The removable cover over the nose opening of an unmanned boat. It also carries the camera.

- Datum: the centre plane and the opening's aft edge. The opening is 208 mm wide and runs 121 mm forward.
- The body round it is doubly curved and falls away over the nose.
- A hollow seal, 10 mm wide and 8 mm high, lies on the body 3 mm outside the opening. It wants about 30% squeeze and pushes back with 30 N in all.
- A ribbed frame with hooks for the aft edge will be glued inside. One latch on the nose pulls the front down with about 50 N; its hook is screwed on with M3.
- The camera's two supports are held by M3 screws from inside, 42 mm each side of the middle, 29 and 64 mm forward. The camera's lead passes through an 8 mm seal 7 mm forward.
- Another cover starts 46 mm aft. Lamp slots reach 4.5 mm above the latch's centre.
- Sun, spray. Ten a year.

The seal decides the shape. The hatch is the body's own surface lifted by 5.5 mm, which squeezes the 8 mm seal by 2.5 mm, or 31%, wherever it lies.

White ASA stands the sun, and forming it over a raised tool makes the inner face, which meets seal and frame, the accurate one. One tool is enough for ten a year. The mean wall is 3 mm; the glued frame gives the stiffness.

The cover overlaps the opening by 26 mm at the sides and aft. The seal takes up the first 13 mm, and 20 mm stay free to the next cover. Forward it rolls over the nose and ends 12 mm above the latch's centre, clear of the lamp slots. That gives the latch's hook a face to pull down on, and the curve stiffens the front edge.

All M3 holes are countersunk from inside, which leaves about 1.1 mm of wall under the heads and a plain outside.

CAD program (CadQuery, mm):

```python
"""Hatch, drawn in its place on the boat: the bow points to -y, and x = 0 is the centre plane. The opening's aft edge is at y = -251, and the latch's centre at z = 376."""

import math
import cadquery as cq

HATCH_WALL = 3
GLUE = 0.1
RAISED_DRAFT = math.tan(math.radians(3))
SEAL_HOLE = 8
BODY_Y = -30  # the middle of its plan
BODY_PLAN = [(0, -420), (60, -420), (115, -413), (152, -390), (173, -345), (200, -305), (243, -272), (281, -228), (307, -170), (316, -100), (316, -20),
             (316, 70),
             (316, 150), (316, 220), (297, 282), (242, 322), (165, 348), (85, 360), (0, 362)]  # control polygon of the port half
CROWN = [(-430, 430), (-340, 436), (-250, 439), (-140, 443), (-40, 442), (60, 429), (190, 390), (285, 357), (380, 334)]  # y, height on the centre plane
CAMBER_HALF, CAMBER_FULL = 345, (2.1, 1.15)  # its sections lie between an ellipse and a parabola
RIM_NOSE, RIM_SIDE, RIM_TAIL = 354, 259, 310  # the canopy's lower edge
ARCH = [(0, 1), (100, 0.97), (165, 0.8), (215, 0.4), (255, 0.08), (282, 0), (340, 0)]  # x, share of the rim's rise
BODY_LAP = 12
CANOPY_ROUND = [(-430, 56), (-380, 56), (-200, 40), (0, 24), (380, 24)]  # y, width of its rounded edge
HATCH_GAP = 5.5
HATCH_HALF = 130
HATCH_AFT = -225
HATCH_LOW = 388
HATCH_CORNER = 70
HATCH_LATCH_Z, HATCH_KEEPER_Z = 376, 403
LINK_HOLE = (-3, 11)
LINK_LONG = 41
HOOK_HIGH = 12
KEEPER_SCREW_XS = (-3.5, 6.5)
POD_AT = (0, -245, 475.5)
POD_WIDE = 56
CHEEK_THICK = 26
CHEEK_SCREW_YS = (-280, -315)
CAMERA_LEAD_Y = -13


def curve(table):
    """A smooth function through the pairs of a table, which never overshoots them."""
    xs, vs = zip(*table)
    rates = [(v - u) / (b - a) for a, b, u, v in zip(xs, xs[1:], vs, vs[1:])]
    slopes = [rates[0], *(2 * p * q / (p + q) if p * q > 0 else 0 for p, q in zip(rates, rates[1:])), rates[-1]]

    def value(x):
        k = min(max(sum(a <= x for a in xs) - 1, 0), len(rates) - 1)
        h = xs[k + 1] - xs[k]
        t = (x - xs[k]) / h
        return (1 + 2 * t) * (1 - t) ** 2 * vs[k] + t * (1 - t) ** 2 * h * slopes[k] + t * t * (3 - 2 * t) * vs[k + 1] + t * t * (t - 1) * h * slopes[k + 1]

    return value


def lifted(surface, t, s, by):
    """The point of a surface at t (anticlockwise round it) and s (from its middle to its rim), moved along the normal that points up in the middle."""
    here = cq.Vector(*surface(t, s))
    round_it = cq.Vector(*surface(t + 1e-3, s)) - cq.Vector(*surface(t - 1e-3, s))
    out = cq.Vector(*surface(t, s + 1e-3)) - cq.Vector(*surface(t, s - 1e-3))
    return here + out.normalized().cross(round_it.normalized()).normalized() * by


def evenly(surface, spots, first, last, count):
    """Values of s at even steps over a surface, as measured at some values of t: a loft through uneven rings bulges."""
    fine = [first + (last - first) * k / 120 for k in range(121)]
    run = [0]
    for a, b in zip(fine, fine[1:]):
        run.append(run[-1] + sum(math.dist(surface(t, a), surface(t, b)) for t in spots))
    along = curve(list(zip(run, fine)))
    return [along(run[-1] * k / count) for k in range(count + 1)]


PLAN_POINTS = BODY_PLAN + [(-x, y) for x, y in BODY_PLAN[-2:0:-1]]
crown, arch, canopy_round = map(curve, (CROWN, ARCH, CANOPY_ROUND))


def plan(t, inset=0):
    """The body's outline from above, a B-spline that starts at the nose."""
    k, u = math.floor(t), t % 1
    near = [PLAN_POINTS[(k + i) % len(PLAN_POINTS)] for i in (-1, 0, 1, 2)]
    x, y, dx, dy = (sum(w * p[i] for w, p in zip(weights, near)) / 6 for weights in (
        ((1 - u) ** 3, 3 * u ** 3 - 6 * u * u + 4, -3 * u ** 3 + 3 * u * u + 3 * u + 1, u ** 3),
        (-(1 - u) ** 2, 3 * u * u - 4 * u, -3 * u * u + 2 * u + 1, u * u)) for i in (0, 1))
    return x - inset * dy / math.hypot(dx, dy), y + inset * dx / math.hypot(dx, dy)


def rim(x, y):
    """The height of the canopy's lower edge."""
    aft = (y - BODY_PLAN[0][1]) / (BODY_PLAN[-1][1] - BODY_PLAN[0][1])
    return RIM_SIDE + (RIM_NOSE + (RIM_TAIL - RIM_NOSE) * aft - RIM_SIDE) * arch(abs(x))


def dome(x, y):
    """The height of the canopy, before its edge is rounded."""
    return RIM_SIDE + BODY_LAP + (crown(y) - RIM_SIDE - BODY_LAP) * (1 - (abs(x) / CAMBER_HALF) ** CAMBER_FULL[0]) ** (1 / CAMBER_FULL[1])


def body_surface(t, s):
    """The canopy: s runs to 1 over the top, to 2 round the edge, and to 3 along the lap."""
    along = max(s - 2, 0) * BODY_LAP
    x, y = plan(t, (BODY_LAP - along) * RAISED_DRAFT)
    knee = 1 - canopy_round(y) / math.hypot(x, y - BODY_Y)
    turn = min(max(s - 1, 0), 1) * math.pi / 2
    share = 0.12 + (knee - 0.12) * min(s, 1) + (1 - knee) * math.sin(turn)
    x, y = x * share, BODY_Y + (y - BODY_Y) * share
    edge = rim(x, y) + BODY_LAP - along
    return x, y, edge + (dome(x, y) - edge) * math.cos(turn)


def body_rings(by, far):
    """Bands of rings of the canopy, so far outside its outer face. The lap runs on to a flat at the height far."""
    count = 3 * len(PLAN_POINTS)

    def ring(s):
        points = [lifted(body_surface, i / 3, s, by) for i in range(count)]
        if s in (0, 3):
            z = far if s == 3 else sum(point.z for point in points) / count
            points = [cq.Vector(point.x, point.y, z) for point in points]
        return cq.Wire.assembleEdges([cq.Edge.makeSpline(points, periodic=True, parameters=list(range(count + 1)))])

    spots = range(0, len(BODY_PLAN), 3)
    zones = (0, 18), (1, 10)
    return [[ring(s) for s in evenly(body_surface, spots, first, first + 1, steps)] for first, steps in zones] + [[ring(2), ring(3)]]


def body(by):
    """The solid within the canopy, grown by so much, and carried on past its rim."""
    bands = body_rings(by, 200)
    sides = [cq.Solid.makeLoft(rings).Faces()[0] for rings in bands]  # the ends of a loft come after its side
    ends = [cq.Face.makeFromWires(ring) for ring in (bands[0][0], bands[-1][-1])]
    return cq.Solid.makeSolid(cq.Shell.makeShell([*sides, *ends]))


def facing(origin, way, x_way):
    """A plane that faces one way, with its x as near another as can be."""
    way = way.normalized()
    return cq.Plane(origin, x_way - way * way.dot(x_way), way)


def seat(surface, starts, near, free, x_way):
    """The plane that touches a surface where a line through a near point, along the axis named free, meets it."""
    i, j = (k for k in range(3) if "XYZ"[k] != free)
    t, s = min(starts, key=lambda start: math.dist(surface(*start), near))
    for _ in range(12):
        here, beside, beyond = surface(t, s), surface(t + 1e-4, s), surface(t, s + 1e-4)
        (a, b, e), (c, d, f) = ((beside[k] - here[k], beyond[k] - here[k], near[k] - here[k]) for k in (i, j))
        t, s = t + 1e-4 * (e * d - b * f) / (a * d - b * c), s + 1e-4 * (a * f - e * c) / (a * d - b * c)
    here = cq.Vector(*surface(t, s))
    return facing(here, lifted(surface, t, s, 1) - here, cq.Vector(*x_way))


BODY_STARTS = [(t, s / 6) for t in range(len(PLAN_POINTS)) for s in range(1, 17)]


def on_canopy(x, y):
    return seat(body_surface, BODY_STARTS, (x, y, dome(x, y)), "Z", (1, 0, 0))


def on_nose(x, z):
    return seat(body_surface, BODY_STARTS, (x, BODY_PLAN[0][1], z), "Y", (0, 0, 1))


def turned(plane):
    """The same plane, facing the other way."""
    return cq.Plane(plane.origin, plane.xDir, plane.zDir * -1)


def shifted(plane, x=0, y=0, z=0):
    return cq.Plane(plane.toWorldCoords((x, y, z)), plane.xDir, plane.zDir)


SINK_UNDER = 0.2  # countersunk heads lie so far under the face
CLEAR = {3: 3.4, 4: 4.5, 5: 5.5, 6: 6.6}


def sunk(plane, d, depth, under=SINK_UNDER):
    """What the drill takes out for a countersunk screw to ISO 10642."""
    r, rim_r = CLEAR[d] / 2, round(2.24 * d + 2 * under, 1) / 2
    return (
        cq.Workplane(cq.Plane(plane.origin, plane.xDir, plane.yDir * -1))
        .polyline([(0, 1), (rim_r + 1, 1), (r, r - rim_r), (r, -depth), (0, -depth)])
        .close()
        .revolve(360, (0, 0, 0), (0, 1, 0))
    )


HATCH_OUT = HATCH_GAP + HATCH_WALL  # the hatch's outer face, over the canopy's


def keeper_seat():
    """The plane of the latch's keeper, on the hatch, where the link from the latch's base reaches it. Its x points up."""
    (along, up), share = LINK_HOLE, 1
    base = shifted(on_nose(0, HATCH_LATCH_Z), z=GLUE / 2)
    for _ in range(12):
        keeper = shifted(on_nose(0, HATCH_LATCH_Z + (HATCH_KEEPER_Z - HATCH_LATCH_Z) * share), z=HATCH_OUT + GLUE / 2)
        hook = shifted(keeper, z=HOOK_HIGH).origin
        base = facing(base.origin, base.zDir, hook - base.origin)
        hole = shifted(base, along, 0, up).origin
        share *= LINK_LONG / (hook - hole).Length
    return keeper


def from_inside(plane, wall, xs):
    """The countersunk holes for the M3 screws of a fitting that stands on a wall."""
    return [sunk(turned(shifted(plane, x, 0, -wall - GLUE / 2)), 3, wall + 3) for x in xs]


KEEPER_HOLES = from_inside(keeper_seat(), HATCH_WALL, KEEPER_SCREW_XS)
CHEEK_X = POD_WIDE / 2 + 1
CHEEK_SEATS = [on_canopy(s * (CHEEK_X + CHEEK_THICK / 2), y) for s in (1, -1) for y in CHEEK_SCREW_YS]
CHEEK_HOLES = [sunk(turned(shifted(plane, z=HATCH_GAP)), 3, HATCH_WALL + 3) for plane in CHEEK_SEATS]
CAMERA_SEAL = shifted(on_canopy(0, POD_AT[1] + CAMERA_LEAD_Y), z=HATCH_OUT)
CAMERA_HOLE = cq.Workplane(CAMERA_SEAL).workplane(offset=1).circle(SEAL_HOLE / 2).extrude(-(HATCH_WALL + 4))

hatch_outline = (
    cq.Workplane("XY", origin=(0, HATCH_AFT - 110, HATCH_LOW))
    .rect(2 * HATCH_HALF, 220)
    .extrude(520 - HATCH_LOW)
    .edges("|Z and >Y")
    .fillet(HATCH_CORNER)
)

hatch = cq.Workplane(obj=body(HATCH_OUT)).intersect(hatch_outline)
hatch = hatch.cut(cq.Workplane(obj=body(HATCH_GAP)), clean=False)
for hole in [*KEEPER_HOLES, *CHEEK_HOLES, CAMERA_HOLE]:
    hatch = hatch.cut(hole, clean=False)

result = hatch
```
